- Needed once: the top skin of a quadcopter's four-armed frame. It stiffens the arms and carries the electronics cover.
- Measured from the craft centre in mm, x along the right arm, y along the far arm.
- It rests on M3 standoffs, at these places along/across every arm: 60/±34, 133/±15.5, 187/±23, 229/±23. A similar plate lies 23 below.
- Turning motor bells, 27.7 in diameter, reach up through its level at 208 on each arm.
- A stabiliser box, 55 in x by 33 in y and centred at (26, 0), stands 3.6 above its top face on soft foam.
- Signal wires rise at y = −43.5, from x = −23 to 11.
- The cover's base ring, 116 across, takes M3 screws at (±38, ±28). Nothing can hold a nut from below once the frame is closed.
- Each motor lifts the lower plate with up to 11 N.

With a second plate 23 mm below, 1 mm sheet is enough: the stiffness comes from the standoffs, which make the two bend together in short bays. It is laser-cut from aluminium 5052-H32 and deburred by hand.

The arms taper from 86 mm at the root to 35 mm, then widen to 58 mm round the motors. There a 32 mm square window clears each turning bell by 2.1 mm and leaves a 13 mm strip on both sides.

The stabiliser's opening is 58 × 36 mm, which gives 1.5 mm of play all round, so the box can move on its foam without touching. It runs into a central well of 54 × 96 mm that lets the signal wires up. That well makes the far and near arm roots the weakest places, with about 33 mm of width left.

Four 4.2 mm holes take self-clinching M3 nuts, so the cover's screws need no hand below. A 5 mm hole lies 71 mm out on the near arm.

The model, in build123d:

```python
"""Upper plate."""

import math
from build123d import *

PLATE_T = 1
ARM_ANGLES = (0, 90, 180, 270)  # right, far, left, near
ARM_EDGE = [(43, 43), (83, 38), (94, 29), (173, 17.5), (184, 29), (236, 29)]  # along, across
EDGE_R = 4
MOTOR_REACH = 208
BOLT_ROWS = [(60, 34), (133, 15.5), (187, 23), (229, 23)]  # along, across
M3_CLEAR = 3.4
CLINCH_HOLE = 4.2  # for self-clinching M3 nuts
WINDOW_W, WINDOW_R = 32, 2
SIGHT_D, SIGHT_Y = 5, -71
WELL_W, WELL_L, WELL_R = 54, 96, 8  # central opening, for the signal wires
STAB_PLAY = 1.5  # between the stabiliser and its opening
LUG_X = 38
LUG_Y = 28
STAB_W = 33
STAB_L = 55
STAB_X = 26
GUSSET_EDGE = [(-52, 87), (-87, 52)]  # outer edge of a gusset that this plate does without


def turned(x, y, angle):
    c, s = math.cos(math.radians(angle)), math.sin(math.radians(angle))
    return (x * c - y * s, x * s + y * c)


ARM_BOLTS = [(x, side * y) for x, y in BOLT_ROWS for side in (-1, 1)]
FRAME_BOLTS = [turned(x, y, a) for a in ARM_ANGLES for x, y in ARM_BOLTS]
MOTOR_CENTRES = [turned(MOTOR_REACH, 0, a) for a in ARM_ANGLES]
LUG_HOLES = [(x, y) for x in (-LUG_X, LUG_X) for y in (-LUG_Y, LUG_Y)]


def cross_outline(gusset):
    arm = [(x, -y) for x, y in ARM_EDGE] + ARM_EDGE[:0:-1]
    with BuildSketch() as outline:
        Polygon(*[turned(x, y, a) for a in ARM_ANGLES for x, y in arm], align=None)
        if gusset:
            along, across = ARM_EDGE[1]
            Polygon((0, 0), (-across, along), *GUSSET_EDGE, (-along, across), align=None)
        fillet(outline.vertices(), EDGE_R)
    return outline.sketch


with BuildPart() as plate:
    with BuildSketch():
        add(cross_outline(gusset=False))
        with Locations(*MOTOR_CENTRES):
            RectangleRounded(WINDOW_W, WINDOW_W, WINDOW_R, mode=Mode.SUBTRACT)
        RectangleRounded(WELL_W, WELL_L, WELL_R, mode=Mode.SUBTRACT)
        with Locations((STAB_X, 0)):
            RectangleRounded(STAB_L + 2 * STAB_PLAY, STAB_W + 2 * STAB_PLAY, EDGE_R, mode=Mode.SUBTRACT)
        with Locations(*FRAME_BOLTS):
            Circle(M3_CLEAR / 2, mode=Mode.SUBTRACT)
        with Locations(*LUG_HOLES):
            Circle(CLINCH_HOLE / 2, mode=Mode.SUBTRACT)
        with Locations((0, SIGHT_Y)):
            Circle(SIGHT_D / 2, mode=Mode.SUBTRACT)
    extrude(amount=PLATE_T)

result = plate.part
```
